Older people with wet hands tighten a bath grab rail with this. Datum: the thrust face of the clamp screw's collar, with distances outward.

- Screw: stainless steel; collar 17 mm across, from 0 to 3 mm; then a knurled 10 mm stub to 30 mm, with a groove 8.6 mm across from 7 to 10 mm. The knob must hold on it for good, against turning and pulling.
- The collar runs on a 20 mm washer at the datum, which nothing else may touch.
- A steel plate stands 5.5 mm behind the datum; fingers must fit between it and the grip.
- Outer end: 45 mm at most, since people walk past it.
- Torque: 3 N m by one hand, both ways.
- Soap, hot water, knocks. No sharp edges.
- 30,000 a year.

Polypropylene stands soap and hot water, and moulding it over the screw's head fixes it in one step: the knurl takes the torque and the groove stops it pulling off.

The grip is 68 mm across its three lobes. At that size 3 N m asks for about 44 N from each side of the hand. The scallops between the lobes go in to 16.5 mm from the axis, so wet fingers push on a flank and need not rely on friction.

The lobes begin 15 mm out, which leaves about 20 mm behind them for fingertips. A 30 mm hub runs back from there and stops 0.5 mm short of the datum, so the collar alone bears on the washer. The slightly domed face ends at 33 mm, with its edge rounded to 2 mm.

Left square, the rim at the back of the lobes would miss the need for no sharp edges, just where fingertips reach. Both edges of that rim are therefore rounded to 1 mm, and the hub's outer back edge to 0.5 mm. The mould parts 1 mm out from the back of the lobes, where the rim's rounding ends. It can still leave flash there, which must be trimmed off.

A solid knob would sink and cool slowly. It is cored from behind to walls of about 2.5 mm in the lobes and the face, with three thin ribs joining the boss round the screw to the hub. The boss and the bottoms of the scallops stay about 4 mm thick, so they cool last and are the likeliest to sink. Draft is 1°.

The model, in CadQuery:

```python
"""Knob."""

from math import radians, tan
import cadquery as cq

# The clamp behind the datum, down to NUT_L; it only sets the length of the screw's shank
JAW_T = 4
U_R = 17
U_WIDTH = 2 * U_R
BRACE_X = U_WIDTH - JAW_T  # inner face of the steel plate
TAIL_T = 4
BUFFER = 3
TAIL_X = BRACE_X - BUFFER - TAIL_T
STROKE = 96  # the clamp's travel
NUT_L = 22
THREAD_D = 10
PITCH = 1.5
COLLAR_D = 17
COLLAR_L = 3
STUB_D = 10  # knurled, carries the knob
STUB_L = 27
GROOVE_D = 8.6  # locks the knob endwise
GROOVE_W = 3
GROOVE_Z = COLLAR_L + 4
STEEL_WASHER = (10.5, 25, 4)  # DIN 7349 M10
THRUST_WASHER = (10.3, 20, 1.5)  # its PTFE face lies on the collar
COLLAR_X = U_WIDTH + STEEL_WASHER[2] + THRUST_WASHER[2]
TIP_X = TAIL_X - NUT_L - STROKE
SHANK_L = COLLAR_X - TIP_X
STOP_D = 5  # M5
STOP_TAP_L = 11
STOP_DRILL = (4.2, 14)  # diameter, depth
KNOB_D = 68
KNOB_BACK = 15
KNOB_FACE = 33
CROWN_R = 200
KNOB_WALL = 2.5
KNOB_EDGE_R = 2
RIM_R = 1  # both edges of the lobes' back rim, where fingertips reach
LOBES = 3
LOBE_CORNER_R = 3
SCALLOP_R = 28
WAIST_R = 16.5
HUB_D = 30
HUB_CLEAR = 0.5  # the collar bears, not the plastic
HUB_EDGE_R = 0.5  # its outer back edge
HUB_JOIN = KNOB_BACK + 5  # the hub is joined on here, clear of the rim's rounding
RIB_T = 1.4
CORE_R = 0.6
DRAFT = 1


def make_lead_screw():
    """The collar bears at z = 0; the thread points to -z."""
    r, deep = STOP_DRILL[0] / 2, STOP_DRILL[1]
    groove = (
        cq.Workplane("XZ")
        .moveTo(GROOVE_D / 2, GROOVE_Z)
        .rect(STUB_D, GROOVE_W, centered=False)
        .revolve(360, (0, 0, 0), (0, 1, 0))
    )
    stop_hole = (
        cq.Workplane("XZ", origin=(0, 0, -SHANK_L))
        .polyline([(0, 0), (STOP_D / 2, 0), (STOP_D / 2, STOP_TAP_L), (r, STOP_TAP_L), (r, deep), (0, deep + r / tan(radians(59)))])
        .close()
        .revolve(360, (0, 0, 0), (0, 1, 0))
    )
    return (
        cq.Workplane("XY")
        .circle(THREAD_D / 2)
        .extrude(-SHANK_L)
        .edges("<Z")
        .chamfer(PITCH / 2)
        .union(cq.Workplane("XY").circle(COLLAR_D / 2).extrude(COLLAR_L))
        .union(cq.Workplane("XY").circle(STUB_D / 2).extrude(COLLAR_L + STUB_L))
        .cut(groove)
        .cut(stop_hole)
    )


def crown(inset):
    return (
        cq.Workplane("XY")
        .sphere(CROWN_R - inset)
        .rotate((0, 0, 0), (0, 1, 0), 90)
        .translate((0, 0, KNOB_FACE - CROWN_R))
    )


def cone(r1, r2, height, base):
    return cq.Workplane(obj=cq.Solid.makeCone(r1, r2, height, cq.Vector(*base)))


def lobes(inset):
    """The three-lobed grip with its draft, standing on its back face."""
    height = KNOB_FACE - KNOB_BACK + 1
    lean = height * tan(radians(DRAFT))
    grip = cone(KNOB_D / 2 - inset, KNOB_D / 2 - inset - lean, height, (0, 0, KNOB_BACK))
    grip = grip.rotate((0, 0, 0), (0, 0, 1), 180 / LOBES)
    scallop = cone(SCALLOP_R + inset, SCALLOP_R + inset + lean, height, (WAIST_R + SCALLOP_R, 0, KNOB_BACK))
    for lobe in range(LOBES):
        grip = grip.cut(scallop.rotate((0, 0, 0), (0, 0, 1), (lobe + 0.5) * 360 / LOBES))
    return (
        grip.edges()
        .filter(lambda e: e.BoundingBox().zlen > 1)
        .fillet(max(LOBE_CORNER_R - inset, 1))
        .intersect(crown(inset))
    )


def make_hub():
    hub_l = HUB_JOIN - HUB_CLEAR
    hub = cone(HUB_D / 2 - hub_l * tan(radians(DRAFT)), HUB_D / 2, hub_l, (0, 0, HUB_CLEAR))
    return hub.faces("<Z").edges().fillet(HUB_EDGE_R)


floor, bore = KNOB_FACE - KNOB_WALL, HUB_D / 2 - KNOB_WALL
lean = (floor - COLLAR_L) * tan(radians(DRAFT))

hub_wall = cone(HUB_D / 2, HUB_D / 2 + lean, floor - HUB_JOIN, (0, 0, HUB_JOIN))
lobe_cores = (
    lobes(KNOB_WALL)
    .cut(hub_wall.rotate((0, 0, 0), (0, 0, 1), 180 / LOBES))
    .faces("%SPHERE")
    .edges()
    .fillet(CORE_R)
)

# leaves a ribbed boss round the screw
hub_core = (
    cq.Workplane("XZ")
    .polyline([(0, 0), (bore, 0), (bore - lean, floor), (COLLAR_D / 2 + lean, floor), (COLLAR_D / 2, COLLAR_L), (0, COLLAR_L)])
    .close()
    .revolve(360, (0, 0, 0), (0, 1, 0))
    .faces(">Z")
    .edges()
    .fillet(CORE_R)
)
rib = (
    cq.Workplane("YZ")
    .polyline([(-RIB_T / 2, COLLAR_L), (RIB_T / 2, COLLAR_L), (RIB_T / 2 + lean, floor), (-RIB_T / 2 - lean, floor)])
    .close()
    .extrude(HUB_D / 2)
)
for lobe in range(LOBES):
    hub_core = hub_core.cut(rib.rotate((0, 0, 0), (0, 0, 1), lobe * 360 / LOBES))

# the rim is rounded while it is still a plain ring, before the hub joins it
knob = (
    lobes(0)
    .faces("%SPHERE")
    .edges()
    .fillet(KNOB_EDGE_R)
    .cut(lobe_cores)
    .faces("<Z")
    .edges()
    .fillet(RIM_R)
    .union(make_hub())
    .cut(hub_core)
    .cut(make_lead_screw())
)

result = knob
```
